Design the piece that clamps a hub motor's fixed axle to its sprung carrier, from below.

The axle is 15 mm in diameter with two flats 12 mm apart, and lies in a groove across the carrier's lug. The lug is 30 mm wide along the axle and 48 mm long across it. Its lower face stops 0.3 mm short of the axle's lower flat, so your part bears on the flat alone. Two M6 tapped holes in the lug, 16 mm to each side of the axle, take screws tightened to 4 N m.

The motor reacts up to 10 N m on the flats. The tyre carries up to 217 N, 42 mm outside the lug's middle. The whole moves up and down through a floor opening 54 mm long, measured across the axle. It works close to the floor, in damp air. We need 1,600 a year.

The screws decide this part more than the wheel does. At 4 N m an M6 pulls with about 4 / (0.2 × 0.006) = 3,300 N, so the pair presses the axle with 6,700 N. The flat is 9 mm wide, and the clamp resists 6,700 × 4.5 mm = 30 N m before it rocks, against the motor's 10 N m.

Between screws 32 mm apart the cap bends as a short beam: 6,700 × 32 / 4 = 53,600 N mm. At 28 mm wide and 6.35 mm thick it sees about 285 MPa. S355 holds that, while S235 would yield. In 4.76 mm plate the stress would be about 500 MPa.

It is a flat laser-cut plate, 28 × 50 mm, which leaves 2 mm at each end in the floor opening. Corners are rounded by 3 mm and the holes are 6.6 mm. It is tumbled to take off the cut edges, then zinc-plated against damp.

The part in build123d (millimetres):

```python
"""Axle cap."""

from build123d import *

SIDES = (-1, 1)
cap_t = 6.35
clear = {3: 3.4, 4: 4.5, 5: 5.5, 6: 6.6}
carrier_w = 30
lug_l = 48
cap_screw_y = 16
WAY = {"x": Vector(1, 0, 0), "y": Vector(0, 1, 0), "z": Vector(0, 0, 1)}
MIDDLE = ((0, 0),)


def level(axis, at):
    return {"x": Plane.YZ.offset(at), "y": Plane.XZ.offset(-at), "z": Plane.XY.offset(at)}[axis]


def spots(axis, start, at, way=1):
    face = level(axis, start)
    return [Plane(face.from_local_coords(p), face.x_dir, WAY[axis] * way) for p in at]


def pad(axis, span, size, at=MIDDLE, r=0, taper=0, edge=0, mode=Mode.ADD):
    """A circle (size: its diameter) or rectangle, extruded over span. It narrows by taper toward the far end, which is rounded by edge."""
    with BuildPart(mode=Mode.PRIVATE) as tool:
        with BuildSketch():
            if not isinstance(size, tuple):
                Circle(size / 2)
            elif r == min(size) / 2:
                SlotOverall(max(size), min(size), rotation=90 * (size[1] > size[0]))
            elif r:
                RectangleRounded(*size, r)
            else:
                Rectangle(*size)
        extrude(amount=abs(span[1] - span[0]), taper=taper)
        if edge:
            fillet(tool.faces().sort_by(Axis.Z)[-1].edges(), edge)
    with Locations(*spots(axis, span[0], at, 1 if span[1] > span[0] else -1)):
        add(tool.part, mode=mode)


def pocket(axis, span, size, at=MIDDLE, **form):
    pad(axis, span, size, at, mode=Mode.SUBTRACT, **form)


with BuildPart() as part:
    pad("z", (0, cap_t), (carrier_w - 2, lug_l + 2), r=3)
    pocket("z", (0, cap_t), clear[6], [(0, s * cap_screw_y) for s in SIDES])

result = part.part
```
